A motor's stator is a welded stack of thin sheets, 190 mm square with corners cut back to lobes 129 mm wide, and it doubles as the housing. Each end needs a piece that centres and squares an aluminium end shield and earths the stack to it. The shield enters with four teeth, 179.96 mm across and 2.5 mm high. Four M10 screws pass through, at 84.5 and 52 mm from the axis in a pinwheel, and press the joint with 56 kN; seen from the other end the pinwheel runs the opposite way. The winding head reaches radius 85.3 mm. At 8,000 motors a year, 16,000 pieces are needed.

Thin sheets stacked and welded give neither a flat face nor a true bore, so the end piece must be thick enough to machine after welding. It is stamped from DC01 with the stack's outline, welded on, and then faced to 2.8 mm and bored to 180 mm, true to the stator's bore. The teeth are 2.5 mm high, so they stop 0.3 mm short of the first thin sheet. A 0.3 mm chamfer leads them in.

The bore clears the winding by 4.7 mm and leaves 5 mm of steel at the middle of each side and 3.7 mm at the cut-back corners. There are eight 10.5 mm holes: four for each direction of the pinwheel, so one stamping serves both ends turned over. The machined face stays bare, since it carries the earth current; only the rim is painted.

The part in build123d (millimetres):

```python
"""Register lamination. The thick end sheet of the stack. Its turned face and bore take a shield, and earth the stack through bare metal."""

from build123d import *

STACK_HALF = 95
CUT_BACK = 30.5
STACK_CORNER_R = 7
NOTCH_R = 6
TIE_X = 84.5
TIE_Y = 52
REGISTER_D = 180
REGISTER_L, REGISTER_LEAD_IN = 2.8, 0.3  # a bare steel ring at each end, faced and bored from the stator's bore after welding and resin
SHEET_HOLE_D = 10.5


def pinwheel(x, y):
    """A point and its three quarter turns about the shaft."""
    return [(x, y), (-y, x), (-x, -y), (y, -x)]


TIES = pinwheel(-TIE_X, TIE_Y)
REGISTER_HOLES = [*TIES, *pinwheel(TIE_X, TIE_Y)]  # the second four serve when it is turned over, at the front


def profile(corners, plane=Plane.XZ):
    """A closed outline through corners (u, v) or (u, v, radius); on Plane.XZ it is a half section (r, z)."""
    if sum(a[0] * b[1] - a[1] * b[0] for a, b in zip(corners, [*corners[1:], corners[0]])) < 0:
        corners = corners[::-1]
    with BuildSketch() as sketch:
        Polygon(*[corner[:2] for corner in corners], align=None)
        for radius in sorted({corner[2] for corner in corners if len(corner) > 2}):
            spots = [Vector(corner[:2]) for corner in corners if corner[2:] == (radius,)]
            fillet([v for v in sketch.vertices() if any((Vector(v) - spot).length < 1e-4 for spot in spots)], radius)
    return plane * sketch.sketch


def fourfold(corners):
    """The corners of one quarter, repeated round the shaft."""
    return [(*pinwheel(x, y)[k], radius) for k in range(4) for x, y, radius in corners]


def body_corners(half, corner_r, notch_r):
    lobe = half - CUT_BACK
    return fourfold([(half, lobe, corner_r), (lobe, lobe, notch_r), (lobe, half, corner_r)])


STACK_OUTLINE = body_corners(STACK_HALF, STACK_CORNER_R, NOTCH_R)

with BuildPart() as sheet:
    with BuildSketch():
        add(profile(STACK_OUTLINE, Plane.XY))
        Circle(REGISTER_D / 2, mode=Mode.SUBTRACT)
        with Locations(*REGISTER_HOLES):
            Circle(SHEET_HOLE_D / 2, mode=Mode.SUBTRACT)
    extrude(amount=REGISTER_L)
    chamfer(sheet.faces().sort_by(Axis.Z)[-1].edges().filter_by(GeomType.CIRCLE).sort_by(SortBy.RADIUS)[-1], REGISTER_LEAD_IN)

result = sheet.part
```
